Wind tries to lift a light aluminium and timber house off its concrete slab. Brackets inside the room tie the wall posts down.

- Load: 2.7 kN upward on each, an estimate for 40 m/s.
- Datum: where the wall's inner face meets the slab. The post behind that face is 76 mm wide and 38 mm deep, and starts 12 mm above the slab. At door jambs a 3 mm metal strip lies in front of it.
- Three 5.5 mm wood screws enter the post on its centre line, 60, 100 and 140 mm up.
- One 10 mm concrete screw, with a 22 mm washer face and a 15 mm hexagon, stands 32 mm from the bracket's wall side.
- Above 175 mm a joint strip covers the wall.
- The floor can be damp, and the bracket touches aluminium and stainless steel.
- People kneel and reach here, so no sharp edges.
- 660 a year for 60 houses.

The bracket has to turn an upward pull in the post into a pull on an anchor 32 mm away, and that offset bends it. A plain angle does the job: 160 mm up the wall, 65 mm along the floor, 44 mm wide and 8 mm thick.

The worst section is the upright leg just above the foot. There 2700 N × 28 mm on 44 × 8 mm gives about 160 MPa. 6061-T6 yields at roughly 240 MPa. At 6 mm thickness the stress would be near 300 MPa, so the bracket would bend.

I saw it from extruded angle, drill it in a jig and tumble it to take off the edges. Damp concrete is alkaline and known to attack bare aluminium, so the foot's underside gets a coat of bitumen paint, which dries before the bracket is fitted. How long that coat lasts on a damp floor is to be tested.

The upright leg ends 15 mm below the joint strip. As the post lifts, the lowest screw bears toward the post's end and can split it. Even in a pilot hole it wants 12 diameters, 66 mm, to that end. At the brief's 60 mm it would have 48 mm, which is 18 mm short. So the bracket's holes are 80, 110 and 140 mm up: the lowest screw has 68 mm, and the screws stand 30 mm apart, where 5 diameters, 27.5 mm, are enough. The designer of the posts and the door jambs' strips is asked to move their holes from 60 and 100 mm to 80 and 110 mm as well. Until they have moved, only the bracket's hole at 140 mm meets one of theirs, so no bracket may be made before then. The anchor's hole is 12 mm, so a hole in the concrete may be 1 mm off.

CAD program (OpenSCAD, mm):

```openscad
// Floor bracket. Holds its stud down with 2.7 kN, in a wind of 40 m/s
// The foot's underside is painted with bitumen, against the damp concrete.
// y is up and z points into the room; the origin is at the foot of the bracket's wall side, midway across its width.

$fn = 96;

FOOT_SCREWS = [80, 110, 140];  // the lowest is 68 above the stud's end, over 12 diameters
BRACKET_W = 44;
BRACKET_H = 160;
BRACKET_L = 65;
BRACKET_T = 8;
ANCHOR_AT = 32;
ANCHOR_D = 10;
SCREW_HOLE = 6;
eps = 0.01;

// A hole down the z axis from the origin, open at both ends.
module drill(d, depth) {
    translate([0, 0, -depth - eps])
        cylinder(d = d, h = depth + 2 * eps);
}

t = BRACKET_T;

difference() {
    rotate([90, 0, 90])
        linear_extrude(BRACKET_W, center = true)
            polygon([[0, 0], [BRACKET_H, 0], [BRACKET_H, t], [t, t], [t, BRACKET_L], [0, BRACKET_L]]);

    for (y = FOOT_SCREWS)
        translate([0, y, t])
            drill(SCREW_HOLE, t);

    translate([0, t, ANCHOR_AT])
        rotate([-90, 0, 0])
            drill(ANCHOR_D + 2, t);
}
```
